Last countershaft in a robot's wheel gearbox; it takes torque from a pressed-on gear and drives the output gear. Datum: inner face of the first bearing; sizes run toward the second.
- Bearings: bore 5 mm, width 5, inner ring 8.5 mm outside; from −5 to 0 and from 30 to 35.
- Pressed-on gear: bore 10 mm, 8 long, from 9 to 17, fitted from the first bearing's end.
- Output gear: 85 teeth, module 0.8, 20°, 40.8 mm away, from 18 to 28, to be driven at 1 to 5.
- Output torque: 8.8 N m at peak, both ways; shaft speed up to 940 rpm.
- 600 a year, greased for life.

Five to one against 85 teeth means a 17-tooth pinion with a root of only 11.6 mm. A bore for a separate pinion would leave little under the teeth, so it is cut from the shaft itself, in 16MnCr5, hobbed and case-hardened.

The tooth force is 8.8/0.034 = 259 N, which gives 259/(10 × 0.8 × 0.30) = 108 MPa at the root. The pinion is 12 mm long and covers the output gear by 1 mm at each side.

Everything beside the pinion is thinner than its root, so the hob runs out freely. The gear's seat is 10.02 mm, a press fit, and the pinion's end face is its stop. The shoulders at the bearings are 7.5 mm: they bear on the 8.5 mm inner rings without touching the shields, and let the gear slide over to its seat. The 5 mm journals have 0.3 mm chamfers to start the bearings.

The model, in CadQuery:

```python
"""Slow shaft, along Z. The brief's datum, the inner face of the first bearing, lies at Z = 38; the second bearing is toward +Z."""

import math
import cadquery as cq

PINION_TEETH = 17
MODULES = (0.5, 0.6, 0.8)
BACKLASH = 0.04  # on each gear
PRESS = 0.02  # the gear's seat over the gear's bore, on the diameter


def polar(start, length, angle):
    return start[0] + length * math.cos(math.radians(angle)), start[1] + length * math.sin(math.radians(angle))


JOINT_U = 38
FLOOR_U = 68
BEARINGS = {"625": (5, 16, 5, 8.5), "6902": (15, 28, 7, 19.2), "6004": (20, 42, 12, 27)}  # bore, outside, width, inner ring; tight on the shafts, sliding in H7 seats
LEAD_IN = 0.3
SLOW_SEAT_D, SLOW_WHEEL_U, SLOW_PINION_U = 10, (47, 53), (55, 67)
SHOULDER_D = 7.5


def gear_outline(module, teeth):
    """Involute teeth at 20 degrees, the first on +X."""
    pitch = module * teeth / 2
    base, tip, root = pitch * math.cos(math.radians(20)), pitch + module, pitch - 1.25 * module
    involute = lambda r: math.degrees(math.tan(a := math.acos(min(base / r, 1))) - a)
    half = lambda r: math.degrees((math.pi * module / 2 - BACKLASH) / (2 * pitch)) + involute(pitch) - involute(r)
    start = max(base, root)
    outline = cq.Workplane("XY").moveTo(*polar((0, 0), root, -half(root)))
    for k in range(teeth):
        middle = 360 * k / teeth
        point = lambda r, s, turn=0: polar((0, 0), r, middle + turn + s * half(r))
        if start > root:
            outline = outline.lineTo(*point(start, -1))
        outline = (
            outline.threePointArc(point(pitch, -1), point(tip, -1))
            .threePointArc(point(tip, 0), point(tip, 1))
            .threePointArc(point(pitch, 1), point(start, 1))
        )
        if start > root:
            outline = outline.lineTo(*point(root, 1))
        outline = outline.threePointArc(point(root, 0, 180 / teeth), point(root, -1, 360 / teeth))
    return outline.close()


def toothed(stage, teeth, span):
    return gear_outline(MODULES[stage], teeth).extrude(span[1] - span[0]).translate((0, 0, span[0]))


def countershaft_steps(seat_d, seat_u, pinion_u):
    """(diameter, from, to) along a countershaft, without its pinion."""
    journal, _, width, _ = BEARINGS["625"]
    steps = [(journal, JOINT_U - width, JOINT_U), (SHOULDER_D, JOINT_U, seat_u), (seat_d + PRESS, seat_u, pinion_u[0])]
    return steps, [(SHOULDER_D, pinion_u[1], FLOOR_U), (journal, FLOOR_U, FLOOR_U + width)]


stage = 2
seat_d = SLOW_SEAT_D
seat_u = SLOW_WHEEL_U[0]
pinion_u = SLOW_PINION_U

inboard, outboard = countershaft_steps(seat_d, seat_u, pinion_u)
shaft = toothed(stage, PINION_TEETH, pinion_u)
for d, start, end in inboard[::-1] + outboard:
    shaft = shaft.union(cq.Workplane("XY", origin=(0, 0, start)).circle(d / 2).extrude(end - start))

result = shaft.faces("<Z or >Z").edges().chamfer(LEAD_IN)
```
